On top of a coating chamber is a service hatch to ISO-K 400, through which the operator reaches the plasma electrode's lead. Design its removable cover. One person lifts it off by hand.

The flange below is 450 mm across, with a bore of 400 mm. A centring ring with an O-ring lies between the two faces and keeps them 5.6 mm apart. The ring's metal body is 407 mm outside, and its lip of 399.9 mm stands up by 2 mm to centre the cover. Eight double claws grip both parts. They are made for rims 17 mm thick, and their noses, 3.3 mm wide and 2 mm deep, reach down at radii of 218.5 to 221.8 mm.

Inside is vacuum, so the full 1 bar rests on the cover. The process runs at up to 200 °C. Expect an order for ten a year.

The standard fixes the rim: 450 mm across and 17 mm thick. What remains open is the material and the middle.

I turn it from 5083 plate, like much vacuum equipment. It then weighs about 5.7 kg, which one person can lift off; in stainless it would be about 17 kg.

The underside has a recess 400 mm across and 4.5 mm deep. The ring's lip centres the cover there without touching the bottom. This leaves 12.5 mm in the middle. Resting on the ring at a radius of 202 mm, the plate sees 1.24 × 0.101 × (202/12.5)² = 33 MPa under 1 bar. Soft 5083 yields at about 125 MPa, so no ribs are needed.

In the top face runs a groove 5 mm wide and 2 mm deep, from 435 to 445 mm in diameter. The claws' noses drop into it and cannot slide off outward. As it goes all the way round, the cover fits in any position.

CAD program (FreeCAD, mm):

```python
"""Hatch blank."""

import FreeCAD as App
import Part
from FreeCAD import Vector

HATCH_D = 450
HATCH_BORE = 400
HATCH_T = 17


def sleeve(outer, bore, z0, z1):
    base = Vector(0, 0, z0)
    return Part.makeCylinder(outer / 2, z1 - z0, base).cut(Part.makeCylinder(bore / 2, z1 - z0, base))


part = Part.makeCylinder(HATCH_D / 2, HATCH_T)  # ISO-K 400
part = part.cut(Part.makeCylinder(HATCH_BORE / 2, 4.5))
part = part.cut(sleeve(HATCH_D - 5, HATCH_D - 15, HATCH_T - 2, HATCH_T))

result = part
Part.show(result)
```
